An elevon servo sits in each wing of a drone behind a cover in the lower skin, and a frame inside the skin must hold that cover. All sizes are centred on the skin's opening, which is 56 × 47.5 mm with 3 mm corners; the foam core leaves a window of 67 × 54.5 mm above it. The cover, 55.2 × 46.7 mm, has four 2.9 mm holes on a 48 × 37 mm pattern and carries the servo, which with its lugs takes up 26 × 42 mm and sits 3 mm outboard and 1.25 mm aft of the middle. The servo and the cover's ribs, which are 37 mm long, must pass through. The servo's stall torque of 0.6 N m, through a 14 mm arm, loads the pushrod with 43 N. That acts 13 mm inboard of the middle and puts up to 15 N of shear and 5 N of pull on a hole, and the cover comes off for service. With two per aircraft, 300 are needed a year.

A 0.35 mm skin can't hold a screw, so the frame spreads the servo's load into it by glue and gives the cover real threads. I print it solid in ASA, the same plastic as the skin, lying on its glued face.

It measures 66 × 53.5 mm, which laps the skin by 5 mm at the ends and 3 mm along the sides, and leaves 0.5 mm to the foam all round. The opening is 39 × 47 mm, so the servo and the ribs pass with at least 1 mm to spare on each side.

The ends form ledges 8.5 mm wide inside the skin's opening. They seat the cover and just hold the four 8 mm bosses. Those are 4.4 mm high for 4 mm long M2.5 brass inserts, since printed threads would wear with service. Elsewhere the frame is 2.4 mm thick.

CAD program (CadQuery, mm):

```python
"""Servo frame. Its origin lies in the middle of the face that is glued to the skin."""

import cadquery as cq

BAY_X = (-15, 41)
BAY_Y = (23.5, 71)
BAY_FRAME = 4.4
BAY_LEDGE = 8.5
BAY_PITCH = (48, 37)
M25_INSERT = 3.5

long, wide = BAY_X[1] - BAY_X[0], BAY_Y[1] - BAY_Y[0]
window = (
    cq.Workplane("XY")
    .rect(long - 2 * BAY_LEDGE, wide - 0.5)
    .extrude(2.4)
    .edges("|Z")
    .fillet(2)
)
bosses = cq.Workplane("XY").rarray(*BAY_PITCH, 2, 2).circle(4).extrude(BAY_FRAME)
frame = (
    cq.Workplane("XY")
    .rect(long + 10, wide + 6)
    .extrude(2.4)
    .edges("|Z")
    .fillet(4)
    .cut(window)
    .union(bosses)
    .faces("<Z")
    .workplane(origin=(0, 0, 0))
    .rarray(*BAY_PITCH, 2, 2)
    .hole(M25_INSERT)
)

result = frame
```
